Both long edges of a robot's mast need a straight trim, 446 mm long, that frames a 3 mm acrylic pane and joins it to the ribs behind; that makes 300 pieces a year. Across the mast, measured from its middle, the pane ends at 115.7 mm and the side cover at 122 mm, and the ribs' front faces lie 8 mm behind the pane's outer face. M3 screws on a line 107 mm from the middle come from the ribs at 29.9, 204.9 and 379.9 mm above the lower end, and from the panes at 10, 45, 223 and 436.1 mm; the loads are only the panes' weight and passing hands.

The section is constant over the length and the edge is in full view, so I extrude it in 6063, saw it and tap it. Two for each robot make 134 m a year.

The section is 22 mm wide and 8 mm deep. A 16 mm ledge lies 3 mm below the front, so the pane ends flush, with 0.3 mm beside it. Outside the pane, a bevel falls 6.5 mm to the cover's edge and leaves no sharp corner for hands.

Under the ledge there are 5 mm of metal, enough for M3 threads from both sides.

The left edge is the right one turned end for end. I therefore drill every position as counted from both ends, which makes 11 holes in place of 7. One piece then fits either side, and the pane or the ribs hide the spare holes.

CAD program (CadQuery, mm):

```python
"""Lower rail."""

import cadquery as cq

SEAM = 0.6
PANEL_Z = 434
PANEL_HALF = 116
PANEL_BEND = 64
PANE_T = 3
MAST_HALF = 122
BEVEL_DEEP = 8
LEDGE_HALF = 100
MAST_SEAM_Z = 945
BROW_Z = 1430
BEND_Z = PANEL_Z + PANEL_BEND
RIB_PITCH = 175
RIB_HOLE_Z = 8.5
RAIL_SCREW_Y = 107
RIB_ZS = [first + k * RIB_PITCH for first in (520, 1020) for k in range(3)]

MAST_SPANS = [(BEND_Z + SEAM, MAST_SEAM_Z - SEAM / 2), (MAST_SEAM_Z + SEAM / 2, BROW_Z - SEAM)]
WINDOW_SCREW_ZS = [(low + first, (low + high) / 2, high - 10) for (low, high), first in zip(MAST_SPANS, (45, 10))]


def bevel_outline(half):
    """Section of the bevel with the ledge for a pane: across, and out of the black face."""
    return [(LEDGE_HALF, -BEVEL_DEEP), (half, -BEVEL_DEEP), (half, 1.5 - BEVEL_DEEP), (PANEL_HALF + 1.5, 0), (PANEL_HALF, 0), (PANEL_HALF, -PANE_T), (LEDGE_HALF, -PANE_T)]


def rail_holes(k):
    """For ribs and panes. The left rail is the right one turned over, so each hole counts from both ends."""
    low, high = MAST_SPANS[k]
    zs = [*[z + RIB_HOLE_Z for z in RIB_ZS[3 * k:3 * k + 3]], *WINDOW_SCREW_ZS[k]]
    return sorted({round(along, 2) for z in zs for along in (z - low, high - z)})


k = 0

rail = (
    cq.Workplane("XY")
    .polyline(bevel_outline(MAST_HALF))
    .close()
    .extrude(MAST_SPANS[k][1] - MAST_SPANS[k][0])
    .copyWorkplane(cq.Workplane("XZ", origin=(0, -BEVEL_DEEP, 0)))
    .pushPoints([(RAIL_SCREW_Y, z) for z in rail_holes(k)])
    .hole(3, BEVEL_DEEP)
)

result = rail
```
